Please design the machine-bay floor of a vending kiosk, 300 a year, indoors, with occasional drips. Datum: centre of the kiosk with its door shut (y -620 to 620), x right, y rearward, in mm.

It lies on a frame of 40 mm tubes: two side rails centred at x ±513.8, and cross rails centred at y -553.5, -453.5, 22.7, 380, 480 and 598.8. Posts on the side rails leave x ±513.8 free. The cabinet runs from y -573.5 to 618.8.

It carries a full 10 L tank at (415, -250) and a 31 kg condensing unit on four M8 bolts at x 60 and 450, y 80 and 430.

M4 points, reached only from above:
- electrical tray: x -455, -200, 90, 305 at y -310
- its cover: x -400, -170, 170 at y -484
- door switch: x 248, 292 at y -508.5
- mains inlet: x -425, -375 at y 553.8
- air duct: x 485 at y 120, 340
- earths: (100, -370), (-470, -490), (-470, 520), (-216, 340)

The frame carries the floor, so it can be one flat sheet. I use 2 mm DC01, laser-cut with every hole in the same run, then welded to the rails and coated with the cabinet.

The sheet measures 1025.6 x 1180.3 mm. That leaves 1 mm to the posts on each side and 6 mm at front and rear, so it drops in without fitting.

The condensing unit is the heavy load. Its bolts stand within 40 mm of a cross rail's edge, so the sheet hardly bends there. They get plain 9 mm holes, with nuts from below.

The seventeen M4 points must take their screws from above, with nobody holding a nut beneath. Each has a 5.4 mm hole for a self-clinching nut pressed in from the underside. All of them fall between the rails, so the nuts have room and the top stays flat.

CAD program (CadQuery, mm):

```python
"""Floor."""

import cadquery as cq

HALF_W, FRONT, REAR = 535, -620, 620
SKIN = 1.2
PANEL = 1.5
PLATE = 2
SLIM = 20
DOOR_DEPTH, DOOR_GAP = 40, 5
DOOR_IN = FRONT + PANEL
DOOR_BACK = DOOR_IN + DOOR_DEPTH
CAB_FRONT, CAB_REAR = DOOR_BACK + DOOR_GAP, REAR - SKIN
FRAME_X = HALF_W - SKIN
POST_IN = FRAME_X - SLIM
VENT_Y = 255
CLINCH_HOLE = 5.4
CONDENSER_AT, CONDENSER_BOLTS = (255, VENT_Y), (390, 350)
DUCT_X = 473
DUCT_FOOT_YS = (120, 340)
TRAY_Y = -290
TRAY_FOOT_XS = (-455, -200, 90, 305)
GUARD_DEPTH = 142
GUARD_FOOT_XS = (-400, -170, 170)
GUARD_FOOT = 62
DOOR_SWITCH_X = 270
INLET_X = -400
SIDES = (-1, 1)


def grid(w, h, x=0, y=0):
    return [(x + i * w / 2, y + j * h / 2) for i in SIDES for j in SIDES]


CONDENSER_HOLES = grid(*CONDENSER_BOLTS, *CONDENSER_AT)
TRAY_FEET = [(x, TRAY_Y - 20) for x in TRAY_FOOT_XS]
GUARD_FEET = [(x, TRAY_Y - GUARD_DEPTH - GUARD_FOOT + 10) for x in GUARD_FOOT_XS]
DOOR_SWITCH_FEET = [(DOOR_SWITCH_X + s * 22, CAB_FRONT + 65) for s in SIDES]
INLET_FEET = [(INLET_X + s * 25, CAB_REAR - 65) for s in SIDES]
DUCT_FEET = [(DUCT_X + 12, y) for y in DUCT_FOOT_YS]
EARTH_POINTS = ((100, -370), (-470, -490), (-470, 520), (-216, 340))  # for the supply, and the straps to door, rear panel and freezer
FLOOR_POINTS = [*TRAY_FEET, *DOOR_SWITCH_FEET, *INLET_FEET, *DUCT_FEET, *EARTH_POINTS, *GUARD_FEET]

floor = (
    cq.Workplane("XY")
    .box(2 * (POST_IN - 1), CAB_REAR - CAB_FRONT - 12, PLATE, centered=(True, True, False))
    .translate((0, (CAB_FRONT + CAB_REAR) / 2, 0))
    .faces(">Z")
    .workplane(origin=(0, 0, PLATE))
    .pushPoints(CONDENSER_HOLES)
    .hole(9)
    .faces(">Z")
    .workplane(origin=(0, 0, PLATE))
    .pushPoints(FLOOR_POINTS)
    .hole(CLINCH_HOLE)
)

result = floor
```
